The neck joins a crawler's rolling camera head to its socket and encloses the roll drive. From the socket's mouth inward, the bore is 42 mm wide for 10 mm, then 40 mm to a depth of 26. An M5 lock screw enters from below, 6 mm in, and a 4 mm key pin lies 15 mm below the axis. A connector plate 36 mm across and 2.5 thick closes the inner end. Ahead of the mouth, a 16 mm motor lies 17.5 mm above the axis, up to 55.5 mm; a bearing housing with a 52 mm spigot and a 53.5 mm collar enters the front, held by three M2.5 screws 65.5 mm ahead. The drive's 12 mm spindle needs a rear bearing at 5 mm behind to 3 ahead, with room for leads beside it. Driving into a blockage pushes it back with 225 N. Sealed under water, angle visible outside; 120 yearly.

This has to plug in, seal and hold two bearings in line, which suits a turned piece: spigot, bush seat and front bore share one axis. It is 6061-T6, anodised.

The spigot is 25 mm long with two O-rings on its 40 mm part. The wider 42 mm collar carries the lock screw's hole, so the O-rings pass that hole in the socket without touching it. The 58 mm body stops on the socket's mouth and takes the 225 N push there, not on the screw.

The motor reaches 25.5 mm from the axis. A room of 51.6 mm clears it by 0.3, and the wall outside is 3.2 mm. Behind it, the solid end from 8 mm behind the mouth to 3 mm ahead holds the spindle's bush. An 8 mm hole beside the bush lets leads and gas through.

The room leaves a boss at the bottom, where a 4 mm pin that shows the head's angle sits in a blind hole and can't leak.

The part in FreeCAD (millimetres):

```python
"""Neck.

The origin lies on its axis, at the socket's mouth; z points ahead and x up. So in this code UP means ahead, DOWN back into the socket, and RIGHT down.
"""

import math
import FreeCAD as App
import Part
from FreeCAD import Vector

UP = Vector(0, 0, 1)
DOWN = Vector(0, 0, -1)
RIGHT = Vector(-1, 0, 0)
SIDES = (-1, 1)
PITCH = {2: 0.4, 2.5: 0.45, 3: 0.5, 4: 0.7, 5: 0.8, 6: 1, 8: 1.25}  # ISO 261 coarse
CLEARANCE = {2: 2.4, 2.5: 2.9, 3: 3.4, 4: 4.5, 5: 5.5, 6: 6.6, 8: 9}  # ISO 273 medium
SUNK_HEAD = 2.24  # ISO 10642: head over thread diameter
GROOVE = {1: (1.4, 0.75), 1.5: (2.1, 1.15), 2: (2.7, 1.55)}  # O-ring cord: width and depth of its groove
LEAD_IN = 0.5  # chamfer on spigots, seats and shaft ends
SLIP = 0.05  # comes off a shaft that slides or turns in its bore
SOCKET_BORE_D = 40
SOCKET_MOUTH_D, SOCKET_MOUTH_L, LOCK_SCREW_DEPTH = 42, 10, 6  # the O-rings pass the lock screw's hole without touching
HEAD_KEY_R, HEAD_KEY_SINK, PIN_L = 15, 6, 16  # the key enters 9 mm before the head is home, and so before the contacts
NECK_D, NECK_L, NECK_BORE, NECK_FLOOR, NECK_SPIGOT_L = 58, 70, 52, 3, 25
NECK_SEAL_Z, NECK_SCREW_Z, NECK_SCREW_ANGLES = (-14, -20), 65.5, (60, 180, 300)
NECK_MOUTH_D, NECK_MOUTH_Z = 53.5, 63  # the O-ring passes the screws' holes without touching
INDEX_PIN_Z, INDEX_PIN_OUT, INDEX_PIN_L = 35, 12, 20  # it points down when the key is in line
NECK_ROOM_D, INDEX_BOSS_X, INDEX_BOSS_END = 51.6, -17, 41  # the pin's hole ends blind in this boss
LEAD_ROOM_D, LEAD_ROOM_Z, LEAD_WAY_D, LEAD_WAY_R, LEAD_WAY_ANGLE, LEAD_WAY_END = 24, -8, 8, 12.7, -45, -15  # for leads and gas, past the rear bush
PLUG_PLATE_D = 36
PLUG_PLATE_T = 2.5
PLUG_PLATE_SCREWS = [(0, side * 15) for side in SIDES]
REAR_BUSH = (12, 15, 8)


def half_section(*corners):
    """A turned piece's section from its corners: (diameter, z), with a third number for a chamfer."""
    points = [Vector(d / 2, 0, z) for d, z, *_ in corners]
    outline = []
    for i, (d, z, *edge) in enumerate(corners):
        corner = points[i]
        if edge:
            for neighbour in (points[i - 1], points[(i + 1) % len(points)]):
                outline.append(corner + (neighbour - corner).normalize() * edge[0])
        else:
            outline.append(corner)
    return Part.Face(Part.makePolygon(outline + outline[:1]))


def gland(d, z, cord=1.5):
    """Corners of an O-ring groove in a spigot of diameter d, in rising z."""
    width, depth = GROOVE[cord]
    root = round(d, 0) - 2 * depth
    return (d, z - width / 2), (root, z - width / 2), (root, z + width / 2), (d, z + width / 2)


def plain_holes(points, out, d, depth):
    """Drills that go in by depth, against out, and stand 1 mm proud of their points."""
    return [Part.makeCylinder(d / 2, depth + 1, point + out, -out) for point in points]


def tap_holes(points, out, size, engaged):
    """Blind threads for screws that go in by engaged."""
    return (plain_holes(points, out, size, engaged + 1.6 * PITCH[size])
            + plain_holes(points, out, size - PITCH[size], engaged + 3.2 * PITCH[size]))


def sunk_holes(points, out, size, depth):
    head_r = SUNK_HEAD * size / 2
    holes = plain_holes(points, out, CLEARANCE[size], depth)
    for point in points:
        holes.append(Part.makeCone(head_r, 0, head_r, point, -out))
        holes.append(Part.makeCylinder(head_r, depth, point, out))
    return holes


def radial(angle, r, z):
    out = Vector(math.cos(math.radians(angle)), math.sin(math.radians(angle)), 0)
    return out * r + Vector(0, 0, z), out


spigot, collar, step = SOCKET_BORE_D - SLIP, SOCKET_MOUTH_D - SLIP, 0.5 - SOCKET_MOUTH_L
seat, ramp, bush = PLUG_PLATE_T - NECK_SPIGOT_L, NECK_MOUTH_Z - 0.2, REAR_BUSH[1]
section = half_section((LEAD_ROOM_D, seat), (PLUG_PLATE_D, seat), (PLUG_PLATE_D, -NECK_SPIGOT_L), (spigot, -NECK_SPIGOT_L, 1), *gland(spigot, NECK_SEAL_Z[1]), *gland(spigot, NECK_SEAL_Z[0]), (spigot, step),
                       (collar, step, LEAD_IN), (collar, 0), (NECK_D, 0, LEAD_IN), (NECK_D, NECK_L, 0.3), (NECK_MOUTH_D, NECK_L, LEAD_IN), (NECK_MOUTH_D, ramp), (NECK_BORE, ramp - 1.5),
                       (NECK_BORE, INDEX_BOSS_END), (bush, INDEX_BOSS_END), (bush, LEAD_ROOM_Z), (LEAD_ROOM_D, LEAD_ROOM_Z))
neck = section.revolve(Vector(0, 0, 0), UP, 360)

# room for the motor, which leaves the index pin's boss
room_r, corner_r = NECK_ROOM_D / 2, 8.5
corner_x = INDEX_BOSS_X + corner_r
corner_y = math.sqrt((room_r - corner_r) ** 2 - corner_x ** 2)
corner_angle = math.atan2(corner_y, corner_x)
middle = (corner_angle + math.pi) / 2
flat_end = Vector(INDEX_BOSS_X, corner_y, NECK_FLOOR)
corner_mid = Vector(corner_x + corner_r * math.cos(middle), corner_y + corner_r * math.sin(middle), NECK_FLOOR)
round_end = Vector(room_r * math.cos(corner_angle), room_r * math.sin(corner_angle), NECK_FLOOR)
flat_end_2, corner_mid_2, round_end_2 = [Vector(p.x, -p.y, p.z) for p in (flat_end, corner_mid, round_end)]
room = Part.Wire([
    Part.LineSegment(flat_end, flat_end_2).toShape(),
    Part.Arc(flat_end_2, corner_mid_2, round_end_2).toShape(),
    Part.Arc(round_end_2, Vector(room_r, 0, NECK_FLOOR), round_end).toShape(),
    Part.Arc(round_end, corner_mid, flat_end).toShape(),
])
neck = neck.cut(Part.Face(room).extrude(UP * (INDEX_BOSS_END - NECK_FLOOR)))

holes = plain_holes([radial(LEAD_WAY_ANGLE, LEAD_WAY_R, NECK_FLOOR)[0]], UP, LEAD_WAY_D, NECK_FLOOR - LEAD_WAY_END)
for angle in NECK_SCREW_ANGLES:
    point, out = radial(angle, NECK_D / 2 - 0.2, NECK_SCREW_Z)
    holes += sunk_holes([point], out, 2.5, 4)
holes += plain_holes([Vector(-SOCKET_MOUTH_D / 2, 0, -LOCK_SCREW_DEPTH)], RIGHT, 5.1, 3)  # for the lock screw
holes += plain_holes([Vector(-NECK_D / 2, 0, INDEX_PIN_Z)], RIGHT, 3.98, INDEX_PIN_L - INDEX_PIN_OUT + 0.5)
holes += plain_holes([Vector(-HEAD_KEY_R, 0, seat)], DOWN, 4.1, PIN_L - HEAD_KEY_SINK - PLUG_PLATE_T)
holes += tap_holes([Vector(x, y, seat) for x, y in PLUG_PLATE_SCREWS], DOWN, 2, 3.5)
for hole in holes:
    neck = neck.cut(hole)

result = neck.removeSplitter()
Part.show(result)
```
